Filter, waste basket and filler of a cleaning robot lie under one hinged cover, which also carries the emergency stop.

Measured from the hinge axis, y forward, x from the middle, z up from the rim of the body:

- Body rim: z 0, from y 10 to 397, 330 mm wide, rounded in plan
- Hinge: 4 mm pins at y 0; at x ±41 the body's forks leave 4 mm gaps
- Opens 100°; two slotted stays stop it, pivoting on 6 mm snap-in pins at y 103, z -9, against faces at x ±151.7
- Stop button: 22 mm panel type, seat at y 163, z 40, reaching 32 mm below its seat
- Below: a filter grip up to z 28 at y 332, and a tank lid up to z 24 at y 153, with a well down to z 4 under the button
- The body's front rim has a gate mark up to 16 mm wide in its middle
- Splashes; palm blows on the button
- 3,000 a year

A crowned, visible cover with hinge and stay points in one piece calls for injection moulding. I use PC-ABS for its toughness under the button, with a 3 mm wall. A palm blow is still to be tested.

The top is flat at z 40 round the 22.6 mm button hole and falls away to the rim on all sides. Its underside at z 37 clears the filter's grip by 9 mm. The button's body ends at z 8, 4 mm above the floor of the tank lid's well, so a palm blow must bend the top by less than that.

Two lugs, 3 mm thick, reach back and down to the hinge with 4.3 mm holes. Inside, a rib on each side drops below the rim to carry the stay's pin in a 6 mm hole. The ribs' outer faces lie at x 151.7, where the stays run. Ribs 3 mm thick at the pin would grow with their draft to about 3.5 mm where they meet the 3 mm wall, and sink marks would show outside. So they are 1.2 mm thick at the pin and about 1.8 mm at the wall, 60% of its thickness. Inside, a cross rib of the same thickness, 6 mm to each side of the pin, keeps them stiff. A pin made for a 3 mm rib would be loose here, so I ask the stays' designer for a snap-in pin with 1.3 mm between its shoulder and its barbs. All four holes run sideways, so slides in the mould form them. A notch 0.8 mm deep in the front rim clears the body's gate mark.

The model, in build123d:

```python
"""Top lid. Here y runs backward and z up from the floor: the hinge axis lies at y 253 and the body's rim at z 612."""

import math
from functools import cache
from build123d import *

SIDES = (1, -1)
UP = (0, 0, 1)
LEFT = (1, 0, 0)
BACK = (0, 1, 0)
CUT, KEEP = Mode.SUBTRACT, Mode.INTERSECT
FAR = 900  # longer than any piece
WALL = 3
FLANK_DRAFT = 0.7
SEAM_Y = 150
GATE_ROOM, GATE_SUNK = 16, 0.8  # width and depth of the room for a gate's vestige
TURRET_CORNERS = (-70, 0.86, 0.8)
LID_ROWS = [(612, 165, -144, 243), (622, 162, -140, 239), (635, 148, -134, 224), (645, 118, -126, 197), (652, 66, -112, 160)]
RIM_Z = LID_ROWS[0][0]
LID_TOP = LID_ROWS[-1][0]
STOP_Y, PANEL_HOLE = 90, 22.6  # IEC 60947-5-1 panel hole
LID_HINGE = (253, 612)
LID_LUG_X = 41
LID_LUG_R = 6
LID_PIN = 4
STAY_PIN = (150, 603)
RIB_X = 151.7
RIB_HOLE = 6
RIB_T, RIB_DRAFT = 1.2, 0.6  # thickness at the pin; the draft brings it to about 60% of the wall at the root, against sink marks
CROSS_RIB_Y, CROSS_RIB_DEEP = 6, 8  # distance from the pin; depth from the rib's outer face


def sin(degrees):
    return math.sin(math.radians(degrees))


def tan(degrees):
    return math.tan(math.radians(degrees))


def side(x):
    """Sketch plane with y and z; it extrudes toward +x."""
    return Plane.YZ.offset(x)


def across(y):
    """Sketch plane with x and z; it extrudes toward the front."""
    return Plane.XZ.offset(-y)


def spot(x, y, z, way=UP):
    """A place whose own z points along way."""
    way = Vector(way).normalized()
    guide = Vector(BACK if abs(way.X) > 0.9 else LEFT)
    return Location(Plane((x, y, z), x_dir=guide - way * guide.dot(way), z_dir=way))


def face_of(*corners):
    """A flat face through corners (x, y) or (x, y, radius)."""
    points, ends = [Vector(c[0], c[1]) for c in corners], []
    for k, corner in enumerate(corners):
        here, radius = points[k], corner[2] if len(corner) > 2 else 0
        before, after = (points[k - 1] - here).normalized(), (points[(k + 1) % len(points)] - here).normalized()
        half = before.get_angle(after) / 2
        reach = radius / tan(half)
        ends.append((here + before * reach, radius and here + (before + after).normalized() * (radius / sin(half) - radius), here + after * reach))
    edges = []
    for (start, middle, end), following in zip(ends, ends[1:] + ends[:1]):
        edges += [Edge.make_three_point_arc(start, middle, end)] if (end - start).length > 1e-6 else []
        edges += [Edge.make_line(end, following[0])] if (following[0] - end).length > 1e-6 else []
    face = Face(Wire(edges))
    return face if face.normal_at().Z > 0 else -face


def outline(*corners, mode=Mode.ADD):
    add(face_of(*corners), mode=mode)


def mirrored(*corners):
    """The corners of a right half, followed by those of the left."""
    return [*corners, *((-c[0], *c[1:]) for c in reversed(corners))]


def discs(centres, d, mode=Mode.ADD):
    with Locations(*centres):
        Circle(d / 2, mode=mode)


def block(xs, ys, zs, mode=Mode.ADD):
    with Locations((min(xs), min(ys), min(zs))):
        Box(*(abs(b - a) for a, b in (xs, ys, zs)), align=Align.MIN, mode=mode)


def rod(d, z0, z1, at=(Location(),), mode=Mode.ADD, taper=0):
    """A round from z0 to z1 along the z of each place; it narrows toward z1 by taper."""
    with Locations(*(place * Pos(0, 0, z0) * Rot(0 if z1 > z0 else 180, 0, 0) for place in at)):
        length, align = abs(z1 - z0), (Align.CENTER, Align.CENTER, Align.MIN)
        if taper:
            Cone(d / 2, d / 2 - length * tan(taper), length, align=align, mode=mode)
        else:
            Cylinder(d / 2, length, align=align, mode=mode)


def plan(row, corners, inset=0):
    """The lid's outline at one height: a full curve at each corner and flanks that are widest at SEAM_Y."""
    z, half, front, rear = row[0], row[1] - inset, row[2] + inset, row[3] - inset
    fore, full, full_rear = corners
    flank = lambda y: half - abs(y - SEAM_Y) * tan(FLANK_DRAFT)
    nose_y, tail_y = fore + full * (front - fore), SEAM_Y + full_rear * (rear - SEAM_Y)
    edges = []
    for s in SIDES:
        nose = [(0, front), (full * flank(fore), front), (flank(nose_y), nose_y), (flank(fore), fore)]
        tail = [(half, SEAM_Y), (flank(tail_y), tail_y), (full_rear * half, rear), (0, rear)]
        edges += [Edge.make_bezier(*((s * x, y, z) for x, y in points[::s])) for points in (nose, [nose[-1], tail[0]], tail)[::s]]
    return Wire(edges)


def lofted(rows, corners, inset=0):
    return Solid.make_loft([plan(row, corners, inset) for row in rows])


def crowned(rows, corners, wall):
    """The room under a crowned top: each row moves down, and in by as much as its slope asks."""
    inner = []
    for k, row in enumerate(rows):
        low, high = rows[max(k - 1, 0)], rows[min(k + 1, len(rows) - 1)]
        slopes = [math.atan2(high[0] - low[0], abs(high[i] - low[i])) for i in (1, 2, 3)]
        inner.append((row[0] - wall, *(row[i] - math.copysign(wall * math.tan(slope / 2), row[i]) for i, slope in zip((1, 2, 3), slopes))))
    return lofted(inner, corners)


def lid_notch():
    """Room in the lid's front rim for the body's gate mark."""
    return Solid.extrude(across(0) * face_of(*mirrored((GATE_ROOM / 2 + GATE_SUNK, RIM_Z), (GATE_ROOM / 2, RIM_Z + GATE_SUNK))), (0, -FAR, 0))


def cross_rib(s, y):
    """Stiffens a stay's rib from inside, beside the pin."""
    def section(z):
        more = z * tan(RIB_DRAFT)
        half = RIB_T / 2 + more
        a, b = sorted((s * (RIB_X - RIB_T / 2), s * (RIB_X - CROSS_RIB_DEEP - more)))
        return Plane.XY.offset(STAY_PIN[1] + z) * face_of((a, y - half), (b, y - half), (b, y + half), (a, y + half))
    return Solid.make_loft([section(z).outer_wire() for z in (-5, 60)], True)


@cache
def make_top_lid():
    (hinge_y, hinge_z), (pin_y, pin_z), r = LID_HINGE, STAY_PIN, LID_LUG_R
    with BuildPart() as ribs:  # these carry the stays
        with BuildSketch(side(0)):
            outline((pin_y - 28, LID_TOP), (pin_y - 7, pin_z - 8, 8), (pin_y + 7, pin_z - 8, 8), (pin_y + 28, LID_TOP))
            discs([STAY_PIN], RIB_HOLE, CUT)
        extrude(amount=FAR, both=True)
        with BuildSketch(across(0)):
            for s in SIDES:
                outline(*((s * (RIB_X - RIB_T / 2) + x, pin_z + z) for x, z in mirrored(*((RIB_T / 2 + z * tan(RIB_DRAFT), z) for z in (-10, 60)))))
        extrude(amount=-FAR, mode=KEEP)
        add([cross_rib(s, pin_y + k * CROSS_RIB_Y) for s in SIDES for k in SIDES])
    with BuildPart() as room:
        add(crowned(LID_ROWS, TURRET_CORNERS, WALL))
        add(ribs.part, mode=CUT)
    with BuildPart() as part:
        add(ribs.part)
        block((-FAR, FAR), (-FAR, FAR), (RIM_Z + 1, FAR), CUT)
        add(lofted(LID_ROWS, TURRET_CORNERS))
        for s in SIDES:  # hinge lugs
            with BuildSketch(side(s * LID_LUG_X - WALL / 2)):
                outline((hinge_y - 22, hinge_z + 14), (hinge_y - 22, hinge_z + 2), (hinge_y - r, hinge_z + 2), (hinge_y - r, hinge_z - r, 5), (hinge_y + r, hinge_z - r, 5), (hinge_y + r, hinge_z + r, 6))
            extrude(amount=WALL)
        add(room.part, mode=CUT)
        add(lid_notch(), mode=CUT)
        rod(PANEL_HOLE, RIM_Z, 700, [Pos(0, STOP_Y)], CUT)
        rod(LID_PIN + 0.3, -60, 60, [spot(0, *LID_HINGE, LEFT)], CUT)
    return part.part


result = make_top_lid()
```
